- One plate with two jobs in a kit robot: the deck across its chassis, and half the floor of a ball trough. Each robot has one deck and two floor plates, so 30,000 a year.
- Datum: the plate's centre, x along it. All screws are 8-32 UNC on a 12.7 mm grid.
- As deck: rail bolts at (±88.9, -25.4); tower feet at (±76.2, 0), (±76.2, 25.4) and (±88.9, 25.4); controller at (±50.8, 12.7).
- As floor: it lies on two ledges between walls 66 mm apart. Bolts at (±76.2, ±25.4), except at one end of the rear plate, where they are at (-88.9, ±12.7). Two plates end to end make a floor 381 mm long.
- Room as deck: 192.9 mm between the two upright tower bars, which pass its ends just inside the wheels.
- Load: up to 3 N m from each tower; as floor, balls of 57 mm and 0.2 kg in all, which must roll over the joint.
- Dry, indoors.

Every bolt in both jobs falls on one 12.7 mm grid about the centre, so a single flat plate serves and one die makes all 30,000. It is 15 × 5 pitches, 190.5 × 63.5 mm. Two of them give exactly the 381 mm floor, with 1.25 mm to spare at each trough wall, and one spans the chassis with 1.2 mm to spare at each tower bar.

The material is 1.2 mm DC01 steel, pierced and blanked in a progressive die, then zinc plated. A bent edge would stiffen it, but it would stand in the balls' way or keep the plate off its ledges. The rails and ledges below give the stiffness instead.

All 75 grid places have a 4.6 mm square hole, so the plate has no wrong way round. Small 2.6 mm diamonds sit between the rows. The corners are rounded to 1.5 mm.

The model, in build123d:

```python
"""Wide plate."""

from build123d import *

P = 12.7  # hole pitch
HOLE = 4.6  # square hole
DIAMOND = 2.6  # side of the small holes between a plate's rows
T = 1.2
CORNER_R = 1.5
WIDE_PLATE = (15, 5)


def plate(along, across, diamonds=False):
    with BuildPart() as piece:
        with BuildSketch():
            RectangleRounded(along * P, across * P, CORNER_R)
            with GridLocations(P, P, along, across):
                Rectangle(HOLE, HOLE, mode=Mode.SUBTRACT)
            if diamonds:
                with GridLocations(P, P, along - 1, across - 1):
                    Rectangle(DIAMOND, DIAMOND, rotation=45, mode=Mode.SUBTRACT)
        extrude(amount=T)
    return piece.part


result = plate(*WIDE_PLATE, diamonds=True)
```
